- Foot of a bench robot arm: carries the turning base joint and houses the supply electronics. 40 a year.
- Datum: centre of the underside, on the bench.
- Bench: M6 threads on a 250 mm square.
- Base joint: its ring, 106 mm across, sits 105 mm up. It has a 90.94 mm spigot 1.5 mm high, eight M4 threads on a 98 mm circle (first at 22.5°) and a 3 mm pin at 225° on that circle, standing out 4 mm. A 4.5 mm harness passes the centre. A clip holds it under the top, with an M3 screw 20 mm behind the centre and 87 mm to the right.
- A cover turns above, from 114 mm up.
- Rear wall: three connectors with M16 × 1.5 panel threads, 30 mm up, at −30, 30 and 62 mm from the middle.
- Inside: a 46 × 110 mm board on four M2.5 posts, 36 × 100 mm apart.
- A 3 mm plate closes the bottom with four M3 screws.
- Loads: 157 N m about the vertical, the same tilting.
- Footprint: within 300 mm square.

The foot has to be stiff, hollow and open from below. I mill it from 6061; at 40 a year a casting pattern plus the same machined seats gains little.

It is 264 mm square and 111 mm high, 3 mm under the turning cover. Tilting pulls 157 / 0.25 = 628 N on a pair of bench screws, which is little for M6. The body's corners are rounded to R40 above a square flange 20 mm thick. That puts each screw 6.7 mm outside the corner, enough for a 10.5 mm counterbore.

Walls are 4.5 mm, three turns of the connectors' thread, and the top is 7 mm. Under the joint a boss makes the seat 9 mm thick, with a 91 mm recess for the spigot and a 24 mm hole for the harness. Four lands inside the walls take the bottom plate's screws, and the plate lies in a 3.5 mm rebate, clear of the bench.

The model, in build123d:

```python
"""Plinth."""

import math
from collections import namedtuple
from build123d import *

BREAK = 0.3
SLIP = 0.05
PITCH = {2: 0.4, 2.5: 0.45, 3: 0.5, 4: 0.7, 5: 0.8, 6: 1}
CLEAR = {2.5: 2.9, 3: 3.4, 4: 4.5, 5: 5.5, 6: 6.6}
HEAD = {2.5: 4.5, 3: 5.5, 4: 7, 5: 8.5, 6: 10}  # ISO 4762
X, Y, Z = Vector(1, 0, 0), Vector(0, 1, 0), Vector(0, 0, 1)
Gear = namedtuple("Gear", "size torques od flange pcd count m body depth out length bore shaft out_d out_pcd out_count out_m in_d in_pcd grams")
Motor = namedtuple("Motor", "torque od stack overhang gap_d bore rim lead grams")
Brake = namedtuple("Brake", "torque d bolts cap_r bore flats corners hub grams")
Module = namedtuple("Module", "name gear motor brake sleeve end rear_r tube disc disc_r window web rim_r rim_count rim_m lug_angle buffer")
LARGE = Module("Large", Gear(25, (87, 140, 204), 115, 9, 102, 12, 4, 90, 27.5, 21, 55.5, 29, 35, 76, 57, 12, 4, 42, 35.5, (1428, 420, 200)),
               Motor(1.4, 85, 13, 5.5, 63, 51, 2.2, 4, (164, 168, 120)), Brake(1.8, 62, 27.5, 34, 27, 21, 23.4, 8, (180, 26)), 95, -55.5, 44.2, 15, 8, 53, 40, 1.3, 49, 8, 4, 45, 3)
DISC_WINDOW = 4.4
SPIGOT_WALL = 1.1
RECESS = 2
SMALL_DOWEL = 3
CLIP_REACH = 7


def disc_face(s):
    return s.gear.out + s.disc


def spigot_r(s):
    return s.window + DISC_WINDOW + SPIGOT_WALL


SEAT = dict(base=134, shoulder=22, upper_arm=52, elbow=14, forearm=36, wrist=12, hand=15.5)
PLINTH, PLINTH_HEIGHT, PLINTH_CORNER, PLINTH_CHAMFER, FOOT, FOOT_COVE, FOOT_BOLTS = 264, 111, 40, 6, 20, 4, 250  # bolts: M6 on a 25 mm optical grid
PLINTH_WALL = 4.5
PLINTH_CEILING = 104
PLINTH_BOSS = 96
PLINTH_HOLE = 24
REBATE = 3.5
PLINTH_LAND = 122
VENT_AT = (42, 98)
VENT_D = 6
TOP_HOLE = (-73, -117, 4)
FOOT_SINK = 6.5
BASE_SOCKETS, BASE_SOCKET_Z = (30, -30, 62), 30  # gripper, data, power
PLINTH_CLIP = (-20, -80)
BASE_BOARD_X = -90
BASE_BOARD_BOLTS = (18, 50)


def polar(r, degrees):
    return r * math.cos(math.radians(degrees)), r * math.sin(math.radians(degrees))


def ring_of(r, count, start=0, u=0, v=0):
    return [(u + a, v + b) for a, b in (polar(r, start + 360 * k / count) for k in range(count))]


def corners(u, v):
    return [(u, v), (-u, v), (-u, -v), (u, -v)]


def outline(points, radius=0):
    """A face through (u, v) or (u, v, corner radius)."""
    face = Face(Wire.make_polygon([(p[0], p[1], 0) for p in points]))
    face = face if face.normal_at().Z > 0 else Face(Wire.make_polygon([(p[0], p[1], 0) for p in reversed(points)]))
    for p in points:
        if r := (p[2] if len(p) > 2 else radius):
            face = face.fillet_2d(r, [face.vertices().sort_by_distance((p[0], p[1], 0))[0]])
    return face


def oblong(u0, u1, v0, v1, radius=0):
    return outline([(u0, v0), (u1, v0), (u1, v1), (u0, v1)], radius)


def disc(r, u=0, v=0):
    return Face(Wire.make_circle(r, Plane((u, v, 0))))


def along_z(face, z0, z1):
    return Solid.extrude(Plane.XY.offset(z0) * face, (0, 0, z1 - z0))


def section(points, edge=BREAK):
    """The half section (r, z) of a round piece, its outside corners broken."""
    area = sum(a[0] * b[1] - b[0] * a[1] for a, b in zip(points, points[1:] + points[:1]))
    broken = []
    for a, p, b in zip(points[-1:] + points[:-1], points, points[1:] + points[:1]):
        before, here, after = Vector(a), Vector(p), Vector(b)
        turn = (here - before).normalized().cross((after - here).normalized()).Z * math.copysign(1, area)
        if edge and p[0] and turn > 0.99 and min((here - before).length, (after - here).length) > 2.5 * edge:
            broken += [tuple(here + (q - here).normalized() * edge)[:2] for q in (before, after)]
        else:
            broken.append(p)
    return Plane.XZ * outline(broken)


def round_corners(sketch, radius, where):
    fillet([v for v in sketch.vertices() if where(v.X, v.Y)], radius)


Drilling = namedtuple("Drilling", "at along d depth kind sink pitch")


def plain(d, at, along, depth, kind="drill"):
    return Drilling(Vector(at), along, d, depth, kind, None, 0)


def clearance(m, at, along, depth, sink=0):
    """Clearance hole for a cap screw, counterbored by sink."""
    return Drilling(Vector(at), along, CLEAR[m], depth, "drill", (HEAD[m] + 0.5, sink) if sink else None, 0)


def tapped(m, at, along, depth, through=False, pitch=0):
    return Drilling(Vector(at), along, m, depth, "tap through" if through else "tap", None, pitch or PITCH[m])


def reamed(d, at, along, depth, through=False):
    return plain(d, at, along, depth, "ream through" if through else "ream")


def drilled(builder, holes):
    """Cuts the holes, and keeps them and the blank with the piece."""
    blank, cutters = builder.part, []
    for h in holes:
        plane = Plane(h.at, z_dir=h.along)
        cutters.append(Solid.make_cylinder(h.d / 2, h.depth, plane))
        if h.kind == "tap":  # the tap drill goes three pitches further
            cutters.append(Solid.make_cylinder((h.d - h.pitch) / 2, h.depth + 3 * h.pitch, plane))
        if h.kind == "ream":
            cutters.append(Solid.make_cylinder(h.d / 2 - 0.05, h.depth + 0.8, plane))
        if h.kind == "countersink":
            cutters.append(Solid.make_cone(h.sink[0] / 2, 0, h.sink[0] / 2, plane))
        elif h.sink:
            cutters.append(Solid.make_cylinder(h.sink[0] / 2, h.sink[1], plane))
    piece = blank.cut(*cutters) if cutters else blank
    piece.blank, piece.holes = blank, holes
    return piece


def rim_bolts(s, start=0, u=0, v=0):
    return ring_of(s.rim_r, s.rim_count, start + 180 / s.rim_count, u, v)


def rim_dowel(s, start=0):
    """The pin in the joint's ring, between two screws, in the ring's own frame. The ring lies face down on the plinth, so y changes sign there."""
    return polar(s.rim_r, start + 180 - 360 / s.rim_count)


def base_board_bolts():
    return [(BASE_BOARD_X + u, v) for u, v in corners(*BASE_BOARD_BOLTS)]


def foot_coves(square=False):
    """Each round corner blends into the foot."""
    cove, middle = oblong(PLINTH_CORNER - 1, PLINTH_CORNER + FOOT_COVE, FOOT, FOOT + FOOT_COVE), PLINTH / 2 - PLINTH_CORNER
    cove = cove if square else (cove - disc(FOOT_COVE, PLINTH_CORNER + FOOT_COVE, FOOT + FOOT_COVE)).face()
    cove = Solid.revolve(Plane.XZ * cove, 90, Axis.Z) & along_z(oblong(0, PLINTH_CORNER, 0, PLINTH_CORNER), 0, PLINTH_HEIGHT)
    return [Rot(Z=angle) * Pos(middle, middle) * cove for angle in range(0, 360, 90)]


inside, face, dowel = PLINTH - 2 * PLINTH_WALL, SEAT["base"] - disc_face(LARGE), rim_dowel(LARGE)
with BuildPart() as plinth:
    with BuildSketch():
        RectangleRounded(PLINTH, PLINTH, PLINTH_CORNER)
    extrude(amount=PLINTH_HEIGHT)
    with BuildSketch():
        RectangleRounded(PLINTH, PLINTH, 4)
    extrude(amount=FOOT)
    with BuildSketch() as room:  # hollow from below, with four lands for the bottom plate
        RectangleRounded(inside, inside, PLINTH_CORNER - PLINTH_WALL)
        with Locations(*ring_of(PLINTH_LAND + 2, 4)):
            Circle(7, mode=Mode.SUBTRACT)
        round_corners(room, 11, lambda u, v: min(abs(u), abs(v)) < 10)
    extrude(amount=PLINTH_CEILING, mode=Mode.SUBTRACT)
    with BuildSketch():
        RectangleRounded(inside + 3, inside + 3, PLINTH_CORNER - PLINTH_WALL + 1.5)
    extrude(amount=REBATE, mode=Mode.SUBTRACT)
    add(along_z(disc(LARGE.disc_r + 8), PLINTH_BOSS, PLINTH_CEILING))
    revolve(section([(0, PLINTH_BOSS), (PLINTH_HOLE / 2, PLINTH_BOSS), (PLINTH_HOLE / 2, face - RECESS), (spigot_r(LARGE), face - RECESS), (spigot_r(LARGE), face),
                     (LARGE.disc_r + 2, face), (LARGE.disc_r + 2, PLINTH_HEIGHT), (0, PLINTH_HEIGHT)], 0), Axis.Z, mode=Mode.SUBTRACT)
    square = plinth.part
    chamfer(plinth.faces().sort_by(Axis.Z)[-1].outer_wire().edges(), PLINTH_CHAMFER)
    add(foot_coves())
feet = corners(FOOT_BOLTS / 2, FOOT_BOLTS / 2)
holes = [clearance(6, (u, v, 0), Z, FOOT) for u, v in feet] + [plain(HEAD[6] + 0.5, (u, v, FOOT + FOOT_COVE), -Z, FOOT_COVE + FOOT_SINK, "flat") for u, v in feet]
holes += [clearance(4, (u, v, PLINTH_BOSS), Z, face - PLINTH_BOSS) for u, v in rim_bolts(LARGE)]
holes += [tapped(3, (u, v, REBATE), Z, 8) for u, v in ring_of(PLINTH_LAND, 4)]
holes += [tapped(2.5, (u, v, PLINTH_HEIGHT), -Z, PLINTH_HEIGHT - PLINTH_CEILING, True) for u, v in base_board_bolts()]  # for the board's posts, under the turning cover
holes += [tapped(3, (PLINTH_CLIP[0], PLINTH_CLIP[1] - CLIP_REACH, PLINTH_HEIGHT), -Z, PLINTH_HEIGHT - PLINTH_CEILING, True)]
holes += [tapped(16, (-PLINTH / 2, y, BASE_SOCKET_Z), X, PLINTH_WALL, True, 1.5) for y in BASE_SOCKETS]
holes += [plain(VENT_D, Vector(VENT_AT[0], -PLINTH / 2, VENT_AT[1]).rotate(Axis.Z, a), Y.rotate(Axis.Z, a), PLINTH_WALL) for a in (0, 90, 180)]
holes += [plain(TOP_HOLE[2], (*TOP_HOLE[:2], PLINTH_HEIGHT), -Z, PLINTH_HEIGHT - PLINTH_CEILING), reamed(SMALL_DOWEL + SLIP, (dowel[0], -dowel[1], face), -Z, 5)]
piece = drilled(plinth, holes)
piece.blank = square

result = piece
```
